In a lift's middle frame, a drive shaft runs lengthwise between two tubes. Near each end, a pillow block carries it. This part holds the block and ties the tubes together.

- The tubes are 60 mm wide, with centres 500 mm apart. Datum: midway between them, level with their undersides.
- The shaft's axis is 42.9 mm above the datum. The pillow block's own centre height is also 42.9 mm.
- The block's foot is 165 × 46 mm, with bolts M14 121 mm apart, across the frame.
- The shaft's chain loads the block with up to 5.7 kN, mainly upward.
- Below the tubes, 30 mm is free, because the lift sinks close to the floor.
- Two per store, 24 a year.

Since the shaft's height equals the block's own, the block's foot must stand level with the tubes' undersides. The tie therefore lies under both tubes, and is as long as the frame is wide: 560 mm.

Flat bar of 60 × 20 mm carries the 46 mm foot and uses 20 of the 30 mm free below. The chain lifts at two bolts, 159.5 mm from the tubes' inner faces: 2.85 kN × 0.1595 m = 0.455 kN m. At a bolt hole, where 46 mm of width is left, that gives about 150 N/mm² at peak pull, within S235.

Both M14 holes are tapped through the 20 mm, so no nuts hang toward the floor. Sawing, two holes and welds at the tubes finish it.

The part in CadQuery (millimetres):

```python
"""Cross tie. Its length, across the frame, lies along z, and +y is up; the origin is the bar's middle, 10 below the datum."""

import cadquery as cq

SIDES = (-1, 1)  # left, right
MEMBER_W = 60
MEMBER_X = 250
OVER_MEMBERS = 2 * MEMBER_X + MEMBER_W
CROSS_TIE_W, CROSS_TIE_H = 60, 20
UCP_BOLTS = 121

CROSS_TIE_HOLES = [(0, side * UCP_BOLTS / 2) for side in SIDES]

result = (
    cq.Workplane("XY")
    .box(CROSS_TIE_W, CROSS_TIE_H, OVER_MEMBERS)
    .faces(">Y")
    .workplane()
    .pushPoints(CROSS_TIE_HOLES)
    .hole(14)
)
```
